- Clamps the dosing cone to the lower end of a pipette's frame. A technician takes it off by hand, without tools, to clean the piston.
- Datum: the underside of the cone's flange.
- Cone: flange 12.4 mm across and 1.5 mm thick; below it the body is 9.6 mm across and narrows.
- Frame: a neck with an M14 x 1 outside thread stands on the flange, threaded from 1.5 to 7.5 mm.
- Around it sits the tip-release collar, bore 17.9 mm at 7 mm, 17.2 mm at 2.5 mm and 13.4 mm at -4.5 mm. It moves down 6 mm in use, and with it the ring it is screwed to, bore 15.6 mm, whose underside then comes down to 7.5 mm. For cleaning, the collar is screwed off first.
- Pull on the cone when a tip is stripped: up to 40 N downward.
- Wet hands, 70% ethanol, steam at 121 °C for 20 minutes.
- Number a year: 50,000.

The part is a union nut with little room round it. A ledge 1.2 mm thick reaches in under the flange to a bore of 9.8 mm, which lets the cone's body through. Under 40 N it shears at 40 / (π x 12.6 x 1.2) = 0.8 MPa.

Above the ledge a recess of 12.6 mm takes the flange. It is 1.1 mm deep, less than the flange's 1.5 mm, so the thread pulls the flange hard against the neck. The M14 x 1 thread then covers 5.5 mm of the neck.

Outside it is 16.6 mm at the top and tapers below to follow the collar. Sixteen flutes give wet fingers a hold and leave about 1 mm of wall behind the thread.

I mould it in PA6-GF30, strong enough for a thread with such a thin wall, on a core that unscrews. The gate lies on the rim between two flutes. Polyamide takes up water in steam, so repeated steaming has to be tested.

The part in FreeCAD (millimetres):

```python
"""Cone holder."""

import FreeCAD as App
import Part
from FreeCAD import Vector

NECK_D = 14
NECK_THREAD = 5.5
CONE_FLANGE = 1.5
HOLDER_D = 16.6
UP = Vector(0, 0, 1)


def turned(*points):
    """Revolves (radius, height) points into a piece."""
    corners = [Vector(r, 0, z) for r, z in points]
    profile = Part.Face(Part.makePolygon(corners + corners[:1]))
    return profile.revolve(Vector(), UP, 360)


top = CONE_FLANGE + NECK_THREAD
holder = turned((4.9, -1.2), (7.1, -1.2), (8.2, 1.8), (HOLDER_D / 2, top), (NECK_D / 2, top), (NECK_D / 2, CONE_FLANGE - 0.4),
                (6.3, CONE_FLANGE - 0.4), (6.3, 0), (4.9, 0))
flute = Part.makeCone(1, 0.9, top + 1.2, Vector(HOLDER_D / 2 + 0.7, 0, -1.2))
holder = holder.cut([flute.rotated(Vector(), UP, i * 360 / 16) for i in range(16)])

result = holder.rotated(Vector(), UP, 180 / 16)
Part.show(result)
```
